People of up to 100 kg walk on the deck hatches of a carrier, which are 3 mm steel sheets 954 mm wide that rest on ledges at their edges, and these ribs are welded across underneath to stiffen them. Between the ledges a rib may reach 450 mm to either side of the hatch's middle, and screw heads of a cover below leave 26 mm under the sheet. Hatches are lifted off by hand, so weight counts; with 36 ribs on a carrier, the yearly need is 720.

Height is short, so the rib is a flat-lying box: hollow section of 40 × 20 mm with 2 mm walls. It hangs 20 mm below the sheet and leaves 6 mm to the screw heads. The 40 mm side gives a broad seat for the welds.

The rib's load passes through the sheet to the ledges, so the span is taken as the sheet's full 954 mm. With one person at mid-span on one rib, 1,000 N × 954 / 4 = 238,500 N mm acts on a section modulus of about 1,340 mm³. That is 178 MPa, within the 235 of plain S235, even with no help counted from the sheet or the next rib.

At 890 mm long it stays 5 mm inside the room at each end. It weighs about 1.5 kg; a solid bar of the same size would weigh over three times that. Sawing to length is all the work there is, which suits 720 a year.

CAD program (build123d, mm):

```python
"""Hatch rib."""

from build123d import *

RIB_L = 890
RIB_W = 40
RIB_H = 20
RIB_WALL = 2
RIB_R = 4


def bar(w, h, length, wall=0, r=0):
    """Flat bar or hollow section along x, lying on z = 0."""
    with BuildPart() as part:
        with BuildSketch(Plane.YZ):
            with Locations((0, h / 2)):
                RectangleRounded(w, h, r) if r else Rectangle(w, h)
                if wall:
                    RectangleRounded(w - 2 * wall, h - 2 * wall, r - wall, mode=Mode.SUBTRACT)
        extrude(amount=length / 2, both=True)
    return part.part


HATCH_RIB = (RIB_W, RIB_H, RIB_L, RIB_WALL, RIB_R)

result = bar(*HATCH_RIB)
```
